This pin has two jobs in a pair of punch pliers: a thumb latch turns on it, and its far end stops the handles from opening too wide.

It crosses the inner lever, a channel 12 mm over its two 1.5 mm walls, with a 5 mm hole in the near wall and a 4 mm hole in the far one. Outside the near wall come a wave washer, 6 mm inside and 2.5 mm high when fitted, and the latch, 1.5 mm thick with a 5 mm hole. The washer pushes the latch outward with about 28 N, and this force must come out the same on every tool.

Outside the far wall, the outer lever's 1.5 mm wall moves past with 0.2 mm of clearance. A hook on it with a 3.05 mm radius lands on this pin. The tool can only be reached from outside when the pin is fixed. 200,000 a year.

The washer's force depends on the height that is left for it, so the rivet has to set that height itself. A 4.9 mm shank, 14.5 mm long under the head, ends in a shoulder against the inside of the far wall. The washer then keeps its 2.5 mm, as long as the shank isn't squashed when the tail is formed. The shank's 18.9 mm² yield at about 5.7 kN (300 N/mm²), and upsetting the 28.3 mm² tail in one blow would take about 14 kN (500 N/mm²). So the tail is formed by orbital riveting, with the force held to 4 kN at most.

A 3.9 mm tenon passes the far wall, and its tail is formed outside, where the tool can reach. That tail is also the stop. I make it 6 mm across to fit the hook, with a straight side 1.7 mm high. This covers the hook's full thickness, which lies between 0.2 and 1.7 mm from the wall. Because the rivet is borne in both walls, a blow from the hook doesn't tip it.

The head is 7.5 mm across and 1.7 mm high, enough to hold the latch down round its 5 mm hole. The rivet is cold-headed from ductile C10C wire, tumbled and blackened.

The model, in CadQuery:

```python
"""Latch rivet."""

import math

import cadquery as cq

SHEET = 1.5
WIDTH, SIDE_PLAY = 12, 0.2
FIT = 0.1  # comes off the shank and the tenon
LATCH_T = 1.5
LATCH_BEND_R = 0.8
TAB_DROP = LATCH_BEND_R + LATCH_T
LATCH_HOLE, LATCH_TENON_HOLE = 5, 4  # the rivet crosses both walls and is set from outside
WASHER_GAP = TAB_DROP + SIDE_PLAY
LATCH_GRIP = WIDTH - SHEET + WASHER_GAP + LATCH_T
LATCH_HEAD = (7.5, 1.7, 0.3)
LATCH_TAIL = (6, 2, 1.7)


def dome(head, z, way):
    """Rim, middle and crown of the arc over a rivet head that stands on z."""
    radius, height = head[0] / 2, head[1] - head[2]
    ball = (radius ** 2 + height ** 2) / (2 * height)
    middle = head[1] - ball + math.sqrt(ball ** 2 - (radius / 2) ** 2)
    return (radius, z + way * head[2]), (radius / 2, z + way * middle), (0, z + way * head[1])


head = LATCH_HEAD
shank = LATCH_HOLE - FIT
grip = LATCH_GRIP
tenon = LATCH_TENON_HOLE - FIT
tail = LATCH_TAIL

head_rim, head_middle, head_crown = dome(head, 0, 1)
tail_rim, tail_middle, tail_crown = dome(tail, -grip - SHEET, -1)

result = (
    cq.Workplane("XZ")
    .moveTo(*tail_crown)
    .threePointArc(tail_middle, tail_rim)
    .lineTo(tail[0] / 2, -grip - SHEET)
    .lineTo(tenon / 2, -grip - SHEET)
    .lineTo(tenon / 2, -grip)
    .lineTo(shank / 2, -grip)
    .lineTo(shank / 2, 0)
    .lineTo(head[0] / 2, 0)
    .lineTo(*head_rim)
    .threePointArc(head_middle, head_crown)
    .close()
    .revolve(360, (0, 0, 0), (0, 1, 0))
)
```
